Design the pinion that steers a driverless truck's drive wheel. It meshes with a ring gear of 90 teeth, module 3, 20 degree pressure angle, at a centre distance of 162 mm that the fitter can adjust by 2 mm each way.

It sits on a gearbox shaft of 20 mm diameter that points down, with a 6 x 6 x 20 key to DIN 6885. Take the shaft's shoulder as datum. The ring's teeth lie from 2 to 27 mm below it and the shaft ends at 27.5 mm. An M6 screw with a 25 mm washer in the shaft's end has to clamp the pinion against the shoulder.

Peak torque is 106 N m in both directions, at up to 50 rpm, with many short reversals. The gears are greased and enclosed. 150 a year.

The centre distance settles the teeth: 2 x 162 / 3 - 90 = 18, just above the 17 at which a 20 degree hob starts to undercut. The face is 28 mm wide. That covers the ring's teeth on both sides and stands 0.5 mm past the shaft's end, so the washer clamps the pinion and not the shaft.

Peak tooth force is 106 / 0.027 = 3.9 kN, which gives about 170 MPa at the root. Constant reversals on the same few teeth make wear the greater worry, so I choose 16MnCr5, hobbed and case-hardened. The bore is ground after hardening to bring it back to size.

The keyway is broached 2.8 mm deep and leaves about 10 mm of metal under the tooth roots. The teeth are thinned by 0.15 mm for backlash, and the fitter sets the rest.

CAD program (CadQuery, mm):

```python
"""Steering pinion. z runs up from its lower end, where the washer sits; the shaft's shoulder is at z = 28."""

import math
import cadquery as cq

MODULE = 3
PINION_TEETH = 18
BACKLASH = 0.15
PINION_W = 28
SHAFT_D = 20
KEY_W = 6
KEY_HUB = 2.8


def sin(degrees):
    return math.sin(math.radians(degrees))


def cos(degrees):
    return math.cos(math.radians(degrees))


def tan(degrees):
    return math.tan(math.radians(degrees))


def turned(outside, inside):
    """A round piece from its outside and inside lines, each (r, z) with z rising."""
    return cq.Workplane("XZ").polyline([*outside, *reversed(inside)]).close().revolve(360, (0, 0), (0, 1))


def barrel(d, z0, z1, edge=0.5):
    """The outside line of a chamfered round; with a negative edge, that of a bore."""
    return [(d / 2 - edge, z0), (d / 2, z0 + abs(edge)), (d / 2, z1 - abs(edge)), (d / 2 - edge, z1)]


def gear_outline(teeth):
    """Involute teeth of 20 degrees, one of them on the x axis, with the roots that a hob leaves."""
    pitch_r, nose = MODULE * teeth / 2, 0.3 * MODULE
    base, tip, sunk = pitch_r * cos(20), pitch_r + MODULE, 1.25 * MODULE - nose
    involute = lambda r: math.sqrt(max(r * r - base * base, 0)) / base - math.acos(min(base / r, 1))
    half = lambda r: (math.pi * MODULE / 2 - BACKLASH) / (2 * pitch_r) + involute(pitch_r) - involute(r)
    land = (math.pi * MODULE / 2 + BACKLASH) / 2 - 1.25 * MODULE * tan(20) - nose * tan(35)

    def root(slope):
        u, v = sunk * tan(slope) + nose * sin(slope), pitch_r - sunk - nose * cos(slope)
        return math.hypot(u, v), math.pi / teeth - math.atan2(u, v) + (sunk * tan(slope) - land) / pitch_r

    side = [root(slope) for slope in (0, 25, 48, 62, 70)]
    side += [(r, half(r)) for r in (0.6 * side[-1][0] + 0.4 * tip, tip)]
    wire = cq.Workplane("XY")
    for k in range(teeth):
        turn = 2 * math.pi * k / teeth
        rise = [(r * math.cos(turn - a), r * math.sin(turn - a)) for r, a in side]
        fall = [(r * math.cos(turn + a), r * math.sin(turn + a)) for r, a in side[::-1]]
        for run in (rise, fall):
            wire = wire.lineTo(*run[0]) if k or run is fall else wire.moveTo(*run[0])
            for i in (1, 3, 5):
                wire = wire.threePointArc(run[i], run[i + 1])
    return wire.close()


KEYWAY = (SHAFT_D / 2 + KEY_HUB, KEY_W, 0.5)  # from the axis, wide, corner
PINION_OUTSIDE, PINION_INSIDE = barrel(MODULE * (PINION_TEETH + 2), 0, PINION_W, 1), barrel(SHAFT_D, 0, PINION_W, -0.5)

keyway = (
    cq.Workplane("XY")
    .box(KEYWAY[0], KEYWAY[1], PINION_W, centered=(False, True, False))
    .edges("|Z")
    .fillet(KEYWAY[2])
)

pinion = (
    turned(PINION_OUTSIDE, PINION_INSIDE)
    .intersect(gear_outline(PINION_TEETH).extrude(PINION_W))
    .cut(keyway)
)

result = pinion
```
